The battery well of a floor scrubber opens to the rear, and this panel closes it against splashes and hands. Heights are from the floor, widths from the centre line, in mm, seen from behind.

- It lies on the tank's flat rear face.
- The opening starts at height 275 and is 363 wide there, 380 at height 520.
- Two M6 inserts at height 436, 205 to either side. The plastic tank shrinks unevenly, so each may stand 2 nearer or further out.
- Two hoses cross the face above height 414, from 172 left to 20 right.
- A latch fills the space from 196 to 222 right, above height 456.
- A level tube, 20 thick, runs up outside the panel from height 232, between 66 and 98 left. At its foot it stands 10 off the tank's face; its upper end unclips by hand.
- The squeegee's lift wire runs down outside the panel too, between the centre line and 25 right, 30 to 50 off the tank's face. With the squeegee down, its lower end slips off a hook by hand.
- Staff take the panel off by hand, without tools.
- Wet, with knocks from trolleys.
- 400 a year.

A flat seat and 400 a year make this a sheet-metal job: DC01, 2 mm, laser-cut with one bend and powder coated.

It hangs on two star knobs, so nobody needs a tool. The level tube is first unclipped at its upper end and laid aside, and the lift wire is slipped off its hook with the squeegee down. Once the panel is off the tank, the hoses are lifted out of its notches by hand. The knobs pass 10.5 × 7 mm slots that point at each other. An M6 stud has 2.25 mm of travel each way there, more than the 2 mm by which an insert can be out.

The outline follows the neighbours. The panel is 440 mm wide at the knobs and narrows on the right above height 454, which keeps it 2 mm under the latch. Its upper edge stands at height 520, level with the top of the opening. An edge that simply dipped to 414 beneath the hoses would leave a gap 106 mm high and 192 mm wide at its foot, and a hand and splashes would get in beside them. Each hose has a notch instead, open above and with its foot at height 424. The hoses are 43 mm thick and pass the sheet 146 left at height 468 and 53 left at height 490; from there they hang clear behind it. The second slopes down at about 45° where it passes, so it fills 61 mm of its notch's height and leaves 36 mm under it. A tongue of the sheet stands between them up to height 500, so no gap beside, under or over a hose is more than 40 mm.

Splashes are kept out by a flap of 3 mm EPDM rubber, 188 mm wide and 116 mm high, which covers both notches from outside, up to height 520 and from 4 to 192 left. It is cut out round the hoses and slit from there to its top edge, so that they can be lifted out. Rubber alone would fold under a hand, but here the steel behind it does that work. Six 3.2 mm blind rivets with washers hold the flap. Their flat heads are inside, because cables run close behind the sheet. Below height 246 the sheet kicks out by 15°, and the fold stiffens the free lower edge.

The sheet has no holes but those for the knobs and the rivets, because even a 5.5 mm hole left open would let splashes into the well.

The model, in CadQuery:

```python
"""Rear cover. Closes the battery well; notches in its upper edge let the hoses out.

x runs rearward, with the tank's rear face at x = 443; y runs right from the centre line, and z up from the floor.
"""

import math
import cadquery as cq

SIDES = (-1, 1)
CLEARANCE = {3: 3.4, 4: 4.5, 5: 5.5, 6: 6.6, 8: 9}
REAR_X = 443
TANK_SCATTER = 0.008
SLOT_WIDTH = {4: 4.8, 5: 5.8, 6: 7, 8: 9}
COVER_PLATE_T = 2

# Places on the rear face, as (y, z)
REAR_KNOBS = [(s * 205, 436) for s in SIDES]
FLAP_RIVETS = [(y, z) for y in (-184, -95, -12) for z in (414, 490)]  # 3.2 mm, for the rubber flap over the notches

# The hoses' notches are open above; the tongue between them leans away from the drain hose, which swings right as the upper tank tips open
edge = [(-194, 200, 0), (194, 200, 0), (194, 256, 2), (220, 256, 4), (220, 454, 4), (192, 454, 2), (192, 520, 6), (-20, 520, 6), (-20, 424, 20), (-83, 424, 20), (-83, 500, 5), (-104, 500, 5), (-116, 424, 20), (-176, 424, 20), (-176, 520, 6),
        (-220, 520, 6), (-220, 256, 4), (-194, 256, 2)]
outline = (
    cq.Workplane("YZ", origin=(REAR_X - 1, 0, 0))
    .polyline([(y, z) for y, z, radius in edge])
    .close()
    .extrude(21)
)
for y, z, radius in edge:
    if radius:
        corner = cq.selectors.NearestToPointSelector((REAR_X + 9.5, y, z))
        outline = outline.edges("|X").edges(corner).fillet(radius)

# The sheet, with its lower edge bent rearward
bend = math.atan2(6, 22)
inner_x = REAR_X + COVER_PLATE_T
inner_z = 246 + COVER_PLATE_T * math.tan(bend / 2)
sheet = (
    cq.Workplane("XZ")
    .polyline([
        (REAR_X, 530),
        (REAR_X, 246),
        (REAR_X + 6, 224),
        (REAR_X + 6 + COVER_PLATE_T * math.cos(bend), 224 + COVER_PLATE_T * math.sin(bend)),
        (inner_x, inner_z),
        (inner_x, 530),
    ])
    .close()
    .extrude(230, both=True)
    .edges("|Y").edges(cq.selectors.NearestToPointSelector((REAR_X, 0, 246)))
    .fillet(2 * COVER_PLATE_T)
    .edges("|Y").edges(cq.selectors.NearestToPointSelector((inner_x, 0, inner_z)))
    .fillet(COVER_PLATE_T)
)

# The knobs' slots point at the middle between them, and the tank's scatter sets their length
travel = 2 * TANK_SCATTER * max(abs(y) for y, z in REAR_KNOBS)
length = math.ceil(2 * (SLOT_WIDTH[6] + travel)) / 2
rear_face = cq.Plane.named("YZ", origin=(inner_x, 0, 0))
slots = cq.Workplane(rear_face).pushPoints(REAR_KNOBS).slot2D(length, SLOT_WIDTH[6]).extrude(-COVER_PLATE_T)
holes = cq.Workplane(rear_face).pushPoints(FLAP_RIVETS).circle(CLEARANCE[3] / 2).extrude(-COVER_PLATE_T)

result = sheet.intersect(outline).cut(slots).cut(holes)
```
